Turns the rotation of a toy kart's steering column into sideways motion of its tie bar.

- Datum: middle of the seat on the tie bar; x along the bar, y forward, wheels straight ahead.
- It presses on four studs, 4.85 mm across and 1.7 high, at x = ±4 and ±12.
- Pinion: module 1, 16 teeth, 20 degrees, 18 mm across the tips, teeth thinned by 0.1 mm. Its axis rises to the rear at 26.3 degrees, so its lower front edge is the lowest point, at y = 2.4, z = 4.4.
- Travel: 8.3 mm each way along x; at both ends the bar has also moved 2.3 mm forward.
- Load: 15 N along x when the steering is forced against its stop.
- Dry, dusty floors; no grease.
- 200,000 a year.

Height comes from the pinion's lowest edge, 4.4 mm above the seat. At 6.2 mm tall the rack lets that edge dip 1.8 mm into teeth 2.25 mm deep and keeps 0.4 mm free at the root.

For the length, the pinion's edge reaches 5.7 mm to each side where it enters, and travel adds 8.3: 14 mm from the middle. Three studs give 11.9 and are too short. Four give 15.9, with ten teeth. The teeth run across the full 7.8 mm width, so the pinion stays on them while the bar moves forward.

I widen the gaps by 0.1 mm. With the pinion's thinner teeth that leaves 0.2 mm of backlash, so dust and small height errors do not jam the mesh.

Below the tooth gaps is a 1.1 mm skin, then a 2.85 mm deep hollow with posts that grip the studs. ABS, injection moulded with a straight pull. The gate sits on a side wall, because a scar on the underside would lift the teeth.

CAD program (FreeCAD, mm):

```python
"""Rack."""

import FreeCAD as App
import Part
from FreeCAD import Vector
from math import pi, radians, tan

PITCH, GAP = 8, 0.2
UNIT = PITCH - GAP
SOCKET = 4.8  # room for a stud between walls and posts, 0.05 tight
POST, WALL = PITCH - SOCKET, (UNIT - SOCKET) / 2
TOP = 1.1
PLAY = 0.1
DRAFT = 0.5
LEAN = tan(radians(DRAFT))
MODULE, PRESSURE, BACKLASH = 1, radians(20), 0.1
RACK_TEETH = 10
RACK_H = 6.2


def size(studs):
    return studs * PITCH - GAP


def drafted_block(length, width, height):
    # A wedge narrows along Y, so it is stood up to narrow along Z
    x, y, lean = length / 2, width / 2, height * LEAN
    wedge = Part.makeWedge(
        -x, 0, -y, -y + lean, -x + lean,
        x, height, y, y - lean, x - lean,
    )
    return wedge.rotated(Vector(0, 0, 0), Vector(1, 0, 0), 90)


def underside(nx, depth):
    # The room under a piece: studs are gripped between its walls and its posts
    lean = depth * LEAN
    post = Part.makeCone((POST - PLAY) / 2, POST / 2, 1.1).fuse(
        Part.makeCone(POST / 2, POST / 2 + lean, depth - 1.1, Vector(0, 0, 1.1))
    )
    posts = [post.translated(Vector((i - (nx - 2) / 2) * PITCH, 0, 0)) for i in range(nx - 1)]
    return drafted_block(size(nx) - 2 * WALL, size(1) - 2 * WALL, depth).cut(posts)


depth, step = 2.25 * MODULE, pi * MODULE
mouth = step / 2 + BACKLASH + 2 * MODULE * tan(PRESSURE)
root = mouth - 2 * depth * tan(PRESSURE)

profile = Part.makePolygon([
    Vector(-mouth / 2, -PITCH, RACK_H),
    Vector(-root / 2, -PITCH, RACK_H - depth),
    Vector(root / 2, -PITCH, RACK_H - depth),
    Vector(mouth / 2, -PITCH, RACK_H),
    Vector(-mouth / 2, -PITCH, RACK_H),
])
tooth_gap = Part.Face(profile).extrude(Vector(0, 2 * PITCH, 0))
tooth_gaps = [
    tooth_gap.translated(Vector((i - RACK_TEETH / 2) * step, 0, 0))
    for i in range(RACK_TEETH + 1)
]

result = (
    drafted_block(size(4), size(1), RACK_H)
    .cut(underside(4, RACK_H - depth - TOP))
    .cut(tooth_gaps)
)
Part.show(result)
```
